- Closes the lower end of a hydrogen-filled thermometer bulb and holds it on a copper cold station at under 20 K.
- Datum: the station's flat face; the foot stands on a 0.2 mm indium washer.
- Bulb: copper tube, 10 mm outside, 7 mm bore, joined permanently above the foot.
- An M4 screw with a 1.2 mm vent hole along its axis comes up through the station, its tip 4.8 mm above the datum.
- Room: a 36 mm sleeve stands beside it, its axis 24 mm away.
- Hydrogen up to 5 bar above atmosphere when warm; high vacuum outside. No leak is allowed along the screw.
- 300 a year.

The screw must hold the bulb without opening a path to its hydrogen, so the thread is blind and the foot is a solid plug. It is turned from OFHC copper, so that the bulb follows the station's temperature.

The body is 10 mm across, flush with the bulb and 1 mm clear of the sleeve. It is 7.8 mm high. The M4 thread ends at 7.5 mm above the datum and its drill at 8.9 mm, well past the screw's tip, and 3.1 mm of whole copper remains above. Air in the space over the tip leaves through the screw's vent, so it does not seep into the vacuum later.

A 6.9 mm spigot goes 4 mm into the bulb for soldering. With vacuum outside, the gas pushes on it with 0.6 × 38.5 = 23 N, only 0.3 MPa of shear in the joint.

The part in FreeCAD (millimetres):

```python
"""Sensor foot."""

import FreeCAD as App
import Part
from FreeCAD import Vector

PITCH = {3: 0.5, 4: 0.7, 5: 0.8, 6: 1, 8: 1.25}
SLIP = 0.1
FOIL = 0.2
BULB_D = 10
BULB_BORE = 7
BULB_FOOT = 8
BULB_TAP = 7.5


def disc(d, z0, z1):
    return Part.makeCylinder(d / 2, z1 - z0, Vector(0, 0, z0))


def tapped(size, mouth, end):
    """A blind thread, drilled two pitches deeper."""
    thread = disc(size, mouth, end)
    drill = disc(size - PITCH[size], mouth, end + 2 * PITCH[size])
    return thread.fuse(drill)


foot = disc(BULB_D, FOIL, BULB_FOOT)
foot = foot.fuse(disc(BULB_BORE - SLIP, BULB_FOOT, BULB_FOOT + 4))
foot = foot.cut(tapped(4, FOIL, BULB_TAP)).removeSplitter()

result = foot
Part.show(result)
```
